- Supports one inner corner of the platform under a tablet press's powder feeder. The platform is levelled elsewhere; this part must then hold it at whatever height it has.
- Datum: top of the cam plate, which is 25 mm thick and has an 11 mm hole on the part's axis.
- Platform underside: 143 mm up. From it hangs a round pin of 13.95 mm that ends at 98. The pin's hexagon takes up the space from 136 to 143.
- The pin must be free to sink by up to 3 mm, then be clamped by hand or with a key, by an M8 screw.
- A sheet deck surrounds the part at 54 to 56 mm, with a 31 mm hole.
- Shared load on three supports: 400 N.
- Powder, washing.
- 80 a year.

The post is a socket that grips a pin after levelling. It is turned from 304, because its upper part stands in the washed chamber.

At 30 mm diameter it fills the deck's hole but for 0.5 mm all round. It is 133 mm tall, which leaves the 3 mm under the hexagon that levelling needs.

The 14 mm bore is reamed 40 mm deep. The pin enters by 35 mm and has 5 mm left below it, so it can't bottom before the hexagon does.

An M8 cross thread 118 mm up meets the pin 15 mm below the post's top, and well above the deck, where a hand reaches it. In the foot an M10 thread, 24 mm deep, takes one screw from under the cam plate.

The model, in CadQuery:

```python
"""Feeder post."""

import cadquery as cq

TABLE_Z = 1190
CAM_Z = 1010
FEEDER_FOOT = -25
PLATFORM_H = 12
POST_D = 30
LOCK_Z = -62
LEVELLING_PIN_D = 14
PLATFORM_Z = TABLE_Z + FEEDER_FOOT - PLATFORM_H
PITCH = {3: 0.5, 4: 0.7, 5: 0.8, 6: 1, 8: 1.25, 10: 1.5, 12: 1.75, 16: 2, 20: 2.5, 30: 3.5}
CORE = {3: 2.5, 4: 3.3, 5: 4.2, 6: 5, 8: 6.8, 10: 8.5, 12: 10.2, 16: 14, 20: 17.5, 30: 26.5}


def make_feeder_post():
    top = PLATFORM_Z - CAM_Z - 10
    lock_hole = (
        cq.Workplane("YZ")
        .center(0, TABLE_Z + LOCK_Z - CAM_Z)
        .circle(8 / 2)
        .extrude(POST_D)
    )
    return (
        cq.Workplane("XY")
        .circle(POST_D / 2)
        .extrude(top)
        .faces("<Z or >Z")
        .edges()
        .chamfer(1)
        .faces(">Z")
        .workplane(origin=(0, 0, top))
        .hole(LEVELLING_PIN_D, 40)
        # Blind thread, with the core hole two pitches deeper
        .faces("<Z")
        .workplane(origin=(0, 0, 0))
        .cboreHole(CORE[10], 10, 24, 24 + 2 * PITCH[10])
        .cut(lock_hole)
    )


result = make_feeder_post()
```
